The user shuts a small vacuum valve with this grip, by bare or gloved hand: about 0.9 N·m in normal use and 5 N·m at most, on a valve that may be at 150 °C. It surrounds a brass hub that has, from the grip's underside upward, a neck of Ø12 mm for 2 mm and then a Ø14 mm knurl up to 13 mm, with a Ø16 mm collar just below and a nut of Ø11.8 mm on top; a fixed boss of Ø23 mm stops 2.4 mm short of the underside when the valve is shut. The yearly number is 2,000.

Phenolic keeps its shape at 150 °C and conducts little heat to the hand. I compression mould it directly round the hub: it fills the neck and knurl, so there is no fit to machine, and 2,000 a year justifies the tool.

At Ø57 mm, normal shutting takes 0.9 / 0.0285 = 32 N at the rim, and the 5 N·m limit 175 N. Eight flutes, 3.2 mm deep, give fingers a hold; the lobes and upper rim are rounded.

The knob is 13 mm high, level with the hub's top, so the nut bears on brass. A solid disc of that height would cure slowly and unevenly, so it is cored 9 mm deep from below, between a Ø43 mouth and a Ø23 boss. That leaves a 4 mm top, 3.8 mm under the warning label and behind the flutes, and at least 4.3 mm round the knurl. Draft is 1.5°, save on the label's 0.2 mm step, and nothing undercuts the pull.

The phenolic leaves the nut and the hub's top bare. On a shut valve they get nearly as hot as the valve itself, and at 150 °C they burn a bare hand. So the grip misses the need for a bare hand on a hot valve. A cap over the metal would not cure that, as the phenolic next to the hub gets hot too. Above 50 °C the valve must be turned with heat-proof gloves only, and a yellow label round the nut says so. It is a printed polyimide ring, Ø41.5 mm outside, Ø18.5 mm inside and 0.1 mm thick, with silicone adhesive; both stand 150 °C. It lies in a recess 0.2 mm deep, so that fingers don't lift its edge. I ask the valve's designer to add it to the parts list.

The label warns, but the metal stays hot, and I see no cure within this brief. The lead engineer must choose: accept gloves above 50 °C, or have the spindle lengthened to hold the grip away from the heat, which would need a test at 150 °C.

CAD program (CadQuery, mm):

```python
"""Knob."""

import math

import cadquery as cq

SLIP = 0.1  # half the height of the box that picks the edges at the top of the core
KNOB_D, KNOB_H, KNOB_ROUND = 57, 13, 2
FLUTES, FLUTE_R, FLUTE_DEPTH, LOBE_ROUND = 8, 6, 3.2, 2.5
KNOB_WALL, KNOB_BOSS_D, KNOB_HOLLOW_D, DRAFT = 4, 23, 43, 1.5  # cored from below
KNURL_D = 14
ANCHOR_D, ANCHOR_W = 12, 2  # groove that the phenolic fills
LABEL_D, LABEL_BORE, LABEL_DEPTH = 42, 18, 0.2  # recess for the ring label: above 50 C, heat-proof gloves only


def polar(r, angle, center=(0, 0)):
    return center[0] + r * math.cos(angle), center[1] + r * math.sin(angle)


def outline(z, inset):
    """The fluted outline at height z, drawn in by inset."""
    lobe_r, flute_r, round_r = KNOB_D / 2 - inset, FLUTE_R + inset, LOBE_ROUND - inset
    # triangle of the centres of knob, flute and lobe round
    to_flute = KNOB_D / 2 + FLUTE_R - FLUTE_DEPTH
    to_round = KNOB_D / 2 - LOBE_ROUND
    between = FLUTE_R + LOBE_ROUND
    half = math.acos((to_flute**2 + to_round**2 - between**2) / (2 * to_flute * to_round))
    turn = math.acos((to_flute**2 + between**2 - to_round**2) / (2 * to_flute * between))
    pitch = 2 * math.pi / FLUTES

    wire = cq.Workplane("XY", origin=(0, 0, z)).moveTo(*polar(lobe_r, pitch / 2 - half))
    for i in range(FLUTES):
        a = (i + 0.5) * pitch
        flute = polar(to_flute, a)
        before, after = polar(to_round, a - half), polar(to_round, a + half)
        wire = (
            wire.threePointArc(polar(round_r, a + (turn - half) / 2, before), polar(round_r, a + turn, before))
            .threePointArc(polar(flute_r, a + math.pi, flute), polar(flute_r, a + math.pi - turn, flute))
            .threePointArc(polar(round_r, a + (half - turn) / 2, after), polar(round_r, a + half, after))
            .threePointArc(polar(lobe_r, a + pitch / 2), polar(lobe_r, a + pitch - half))
        )
    return wire.close().val()


body = cq.Solid.makeLoft([outline(0, 0), outline(KNOB_H, KNOB_H * math.tan(math.radians(DRAFT)))], True)
hollow = cq.Workplane("XY").circle(KNOB_HOLLOW_D / 2).extrude(KNOB_H - KNOB_WALL, taper=DRAFT)
boss = (
    cq.Workplane(cq.Plane((0, 0, KNOB_H - KNOB_WALL), (1, 0, 0), (0, 0, -1)))
    .circle(KNOB_BOSS_D / 2)
    .extrude(KNOB_H - KNOB_WALL, taper=DRAFT)
)

knob = cq.Workplane(obj=body).faces(">Z").edges().fillet(KNOB_ROUND).cut(hollow).union(boss)
knob = knob.edges(
    cq.selectors.BoxSelector(
        (-KNOB_D, -KNOB_D, KNOB_H - KNOB_WALL - SLIP),
        (KNOB_D, KNOB_D, KNOB_H - KNOB_WALL + SLIP),
    )
).fillet(KNOB_ROUND)

# seat of the hub; the knurl that holds it in the knob is drawn plain
knob = knob.faces(">Z").workplane(origin=(0, 0, 0)).cboreHole(ANCHOR_D, KNURL_D, KNOB_H - ANCHOR_W)

# recess for the warning label, round the nut
label = (
    cq.Workplane("XY", origin=(0, 0, KNOB_H - LABEL_DEPTH))
    .circle(LABEL_D / 2)
    .circle(LABEL_BORE / 2)
    .extrude(LABEL_DEPTH)
)
knob = knob.cut(label)

result = knob
```
